Job: keep an aluminium piston from touching the bore of a pneumatic cylinder when the rod is loaded sideways.
- Bore: honed and anodised aluminium, 63 mm.
- Piston: one piece, 62.2 mm across, with a groove 6.2 mm wide and a floor of 59.8 mm. The part must be fitted over the piston's rim.
- Side load: up to 410 N, with the rod fully out.
- Motion: 200 mm strokes at up to 1 m/s. Greased once for life.
- It doesn't have to seal; lip seals on both sides do that.
- Temperature: -20 to +80 °C.
- Volume: 20,000 a year.

The piston is one piece, so the band has to open to pass its rim. I make it a split ring in acetal, which springs open and back and runs on greased aluminium without scoring it.

It is 6 mm wide and 1.5 mm thick. On the groove's floor it measures 62.8 mm outside: 0.1 mm from the bore all round, while the metal is 0.4 mm away. It therefore touches first and can lose about 0.2 mm before the slightly tilted piston does. The side load gives 410 / (6 x 62.8) = 1.1 MPa.

The split is 2 mm. Acetal grows more than aluminium, and from 20 to 80 °C the band gains about 1 mm on its 193 mm length, so the ends don't meet and jam it in the bore.

Both faces lean by the same 0.6° of draft, so the thickness stays even and the band lies flat once fitted. The gate is on an end face opposite the split, and the running face has no scar.

CAD program (OpenSCAD, mm):

```openscad
// Guide band. A split ring of even thickness; both faces lean by its draft, and it lies flat once fitted.

$fn = 192;

BORE = 63;
BAND_D = 62.8;
BAND_T = 1.5;
BAND_W = 6;
RING_GAP = 2;  // the band is split, and springs over the piston's rim
POM_DRAFT = 0.6;

eps = 0.01;

inner = BAND_D / 2 - BAND_T;
outer = BAND_D / 2;
edge = BAND_W / 2;
lean = edge * tan(POM_DRAFT);

module band() {
    difference() {
        rotate_extrude()
            polygon([
                [inner + lean, -edge],
                [outer + lean, -edge],
                [outer - lean, edge],
                [inner - lean, edge]
            ]);
        translate([-BORE, -RING_GAP / 2, -edge - eps])
            cube([BORE, RING_GAP, BAND_W + 2 * eps]);
    }
}

band();
```
